Three leaning struts carry the camera tower of a soccer robot. Each needs a foot on the deck. Datum: deck surface, and horizontal distance outward from the robot's centre.

- Strut: flat bar 50 mm wide, leaning inward by 32° from the vertical; its inner face meets deck level at 244.7 mm
- Strut's screws: two M4, 10 mm either side of the middle, entering the inner face square to it, 18.5 mm above the deck
- Deck's screws: two M4 from below at 230 mm, 18 mm either side; they stand 10 mm above the deck
- Force in a collision: 500 N along the strut, push or pull
- Struts come off for service
- Room: 210 mm outward, up to 40 mm high
- 18 a year

The foot turns a level deck into a face at the strut's lean. A wedge cut from flat bar does that with one angled saw cut, and 18 a year don't justify more. A folded bracket would flex at its bend.

It is 50 mm wide, like the strut, and 30 mm high. The base reaches from 220 mm to 244.7 mm, and the top is still 5.9 mm thick. The threads for the strut's screws are 7.5 mm deep, square to the sloping face.

Above the deck's screws the wedge is 23 mm high, so their threads can be 12.5 mm deep. They sit 8 mm further out sideways than the strut's screws, and the two pairs of holes miss each other.

A 500 N pull lifts with 424 N, 27 mm outside the foot's inner edge, while the deck's screws hold only 10 mm from that edge. Each then sees about 570 N, still little for M4 in 6061. All threads are in the foot, so the strut comes off it without reaching for nuts.

The part in FreeCAD (millimetres):

```python
"""Strut foot."""

from math import cos, radians, sin, tan

import FreeCAD as App
import Part
from FreeCAD import Vector

PITCH = {2.5: 0.45, 3: 0.5, 4: 0.7, 5: 0.8, 6: 1.0}  # ISO coarse threads
DECK_Z, DECK_T = 288, 5
DECK_TOP = DECK_Z + DECK_T
STRUT_W = 50
STRUT_T = 4
STRUT_LEAN = 32
STRUT_N = 245
STRUT_Z = 300
STRUT_HOLE_T = 10
STRUT_LOW = 16
STRUT_FOOT_N, STRUT_FOOT_H, FOOT_SCREW = 220, 30, (230, 18)

UP = Vector(0, 0, 1)
STRUT_OUT = Vector(cos(radians(STRUT_LEAN)), 0, sin(radians(STRUT_LEAN)))
STRUT_UP = Vector(-sin(radians(STRUT_LEAN)), 0, cos(radians(STRUT_LEAN)))


def strut_n(z, off=0):
    return STRUT_N - (z - STRUT_Z) * tan(radians(STRUT_LEAN)) + off / cos(radians(STRUT_LEAN))


def strut_holes(y):
    middle = Vector(STRUT_N, 0, STRUT_Z - DECK_TOP) - STRUT_OUT * STRUT_T + STRUT_UP * y
    return [middle + Vector(0, t, 0) for t in (-STRUT_HOLE_T, STRUT_HOLE_T)]


FOOT_HOLES = [Vector(FOOT_SCREW[0], i * FOOT_SCREW[1], 0) for i in (-1, 1)]


def holes(shape, spots, direction, d, depth):
    """Plain holes from each spot along direction."""
    for spot in spots:
        shape = shape.cut(Part.makeCylinder(d / 2, depth, spot, direction))
    return shape


def drilled(shape, spots, direction, d, depth):
    """Blind holes that end in the drill's point."""
    shape = holes(shape, spots, direction, d, depth)
    for spot in spots:
        shape = shape.cut(Part.makeCone(d / 2, 0, d / 2 / tan(radians(59)), spot + direction * depth, direction))
    return shape


def tapped(shape, spots, direction, d, depth):
    """Blind threads, with two pitches of core hole below them."""
    shape = holes(shape, spots, direction, d, depth)
    return drilled(shape, spots, direction, round(d - PITCH[d], 1), depth + 2 * PITCH[d])


section = [
    (STRUT_FOOT_N, 0),
    (strut_n(DECK_TOP, -STRUT_T), 0),
    (strut_n(DECK_TOP + STRUT_FOOT_H, -STRUT_T), STRUT_FOOT_H),
    (STRUT_FOOT_N, STRUT_FOOT_H),
]
profile = Part.makePolygon([Vector(x, -STRUT_W / 2, z) for x, z in section + section[:1]])
part = Part.Face(profile).extrude(Vector(0, STRUT_W, 0))
part = tapped(part, FOOT_HOLES, UP, 4, 12.5)
part = tapped(part, strut_holes(STRUT_LOW), -STRUT_OUT, 4, 7.5)

result = part
Part.show(result)
```
